Between a robot's shoulder and elbow, this link keeps two end collars in line, with their shoulders 230.2 mm apart. Each collar is 86 mm across at its shoulder, where the outsides should run flush, and enters the link for 20 mm with a bonded spigot 76.9 mm across. A 3 mm pin stands 1 mm out of each spigot, 2.5 mm from the shoulder; both pins must lie in one line so that the joint axes stay parallel. The link sees up to 150 N m in bending or twist, and a bundle of wires runs through it. It is in the open, wiped wet, and 4,000 are needed a year.

A round tube takes bending from every side and twist equally well, and leaves room for the wires. I use 86 x 5 mm tube in 6061-T6, faced to 230.2 mm.

Each end is bored to 77 mm for 21 mm, which leaves 0.05 mm all round for adhesive and 1 mm beyond the spigot. The wall there is still 4.5 mm. At 150 N m that section sees 6.7 MPa, so stiffness matters more than strength: the tube's ends tilt by about 0.0005 rad to each other.

A twist of 150 N m shears the bond with 0.8 MPa over its 4,800 mm². The pins only set the angle. They enter two keyways in line, 3.02 mm wide, 1.5 mm deep and 4.5 mm long. The aluminium is left bare.

The part in build123d (millimetres):

```python
"""Upper tube. Two keyways in line keep the joints at its ends parallel"""

from types import SimpleNamespace as Sizes
from build123d import *

UPPER_ARM = 425
LARGE = Sizes(
    name="Large", r=58, wall=3.5, out=70.4, front=-62.7, branch=67.4, drop=0, blend=(2.5, 16),
    rim=38, slant=22, crown=64, tilt=10, edge=10,  # the slanted rim and the cap's top, on the axis
    posts={45: 35, 135: 25, 225: 25, 315: 35}, post_r=47, cap_screw=12, cap_grip=4.6,  # angle: how far the cap's standoff rises over the bearing plate
    gear_r=55, pitch_r=31.75, ring_r=42.5, race_r=44, roller=2.4, screw=4, screws=12, bolt_r=51, flange_bolt_r=35.5,  # size 25 gear
    flange_back=-59, flange_floor=-65, ring_back=-46, race_front=-54, hat=-30, seat=-27, gear_screw=35, flange_screw=25,
    pilot_ring=(63, 1), seat_ring=(91, 1.5),  # O-rings: bore and cord
    boss_r=25, seal=(40, 5), nose_seal=(25, 32, 4), bearing=(30, 42, 7), tube_bearing=(17, 23, 4), front_bearing=-30, floor=-21, web=7,
    stator_r=42.5, gap_r=31.5, rotor_r=25.5, stack=(-13.5, 9.5), winding=5.5, lead_r=36.5, deck=18, plate=21, plate_key=195,
    cam_r=14, cam_fit=0.015, shaft_bore=21.5, tube=(18, 15), washer=(28, 37), shaft_end=27, star=(19, 23.5), catch_angle=180,
    clutch_spring=(3, 0.5, 2.3), bearing_spring=(3, 0.5, 2.5), tracks=(13.5, 19.5),  # springs: waves, strip, free height; the middle of each encoder's tracks
    circlip=(29, 2.3, 1.5),  # snap ring SW 30: its groove's diameter, its width and thickness
    board_r=52, board_screws=(38.5, 4, 30), board_dowels=(38.5, 2, 165),  # radius, count and first angle
    way_r=44, grommet=(12, 2.7), twist=(-77, 51),  # grommet: hole, bore for the supply; twist: the heights at which the wires are gripped
    sockets={"J1": (8, -23, 270), "J2": (-13, 11, 0), "J3": (27, -11, 0), "J4": (29, 4, 90), "J5": (16, 38, 0), "J6": (-7, -23, 270)})
KEY_PIN = (3, 6)
KEYWAY_DEPTH = 1.5
KEYWAY_ROUND = 0.75
KEY_FREE = KEY_PIN[0] + 0.02
LAP_KEYWAY = 4.5
UPPER_TUBE_D, FOREARM_TUBE_D = 86, 75
TUBE_WALL = {UPPER_TUBE_D: 5, FOREARM_TUBE_D: 3}
UPPER_FLARE = 30
COLLAR_LAP = 20
CUT = Mode.SUBTRACT


def half_section(points):
    """The (radius, z) outline of a turned shape; a third number rounds that corner."""
    with BuildSketch(Plane.XZ) as section:
        with BuildLine():
            Polyline(*[point[:2] for point in points], close=True)
        make_face()
        for r, z, corner in [point for point in points if len(point) == 3]:
            fillet(section.vertices().sort_by_distance((r, z))[0], corner)
    return section.sketch


def band(inner, outer, low, high, edge=0):
    """The (radius, z) corners of a plain ring, its outer edges broken by edge."""
    side = [(outer - edge, low), (outer, low + edge), (outer, high - edge), (outer - edge, high)] if edge else [(outer, low), (outer, high)]
    return [(inner, low), *side, (inner, high)]


def keyway(r, low, high):
    """In a bore of radius r, on +x."""
    with BuildPart() as slot:
        with BuildSketch(Plane.XY.offset(low)):
            with Locations((r, 0)):
                RectangleRounded(2 * KEYWAY_DEPTH, KEY_FREE, KEYWAY_ROUND)
        extrude(amount=high - low)
    return slot.part


def lap_r(tube):
    """The bore in each end of a tube."""
    return tube / 2 - TUBE_WALL[tube] + 0.5


def tube_section(d, length):
    bore, seat, lap = d / 2 - TUBE_WALL[d], lap_r(d), COLLAR_LAP + 1
    return [*band(seat, d / 2, 0, length), (seat, length - lap), (bore, length - lap - 1), (bore, lap + 1), (seat, lap)]


UPPER_TUBE_L = UPPER_ARM - 2 * (LARGE.branch + UPPER_FLARE)
d = UPPER_TUBE_D
length = UPPER_TUBE_L

with BuildPart() as tube:
    revolve(half_section(tube_section(d, length)), Axis.Z)
    for low in (0, length - LAP_KEYWAY):
        add(keyway(lap_r(d), low, low + LAP_KEYWAY), mode=CUT)

result = tube.part
```
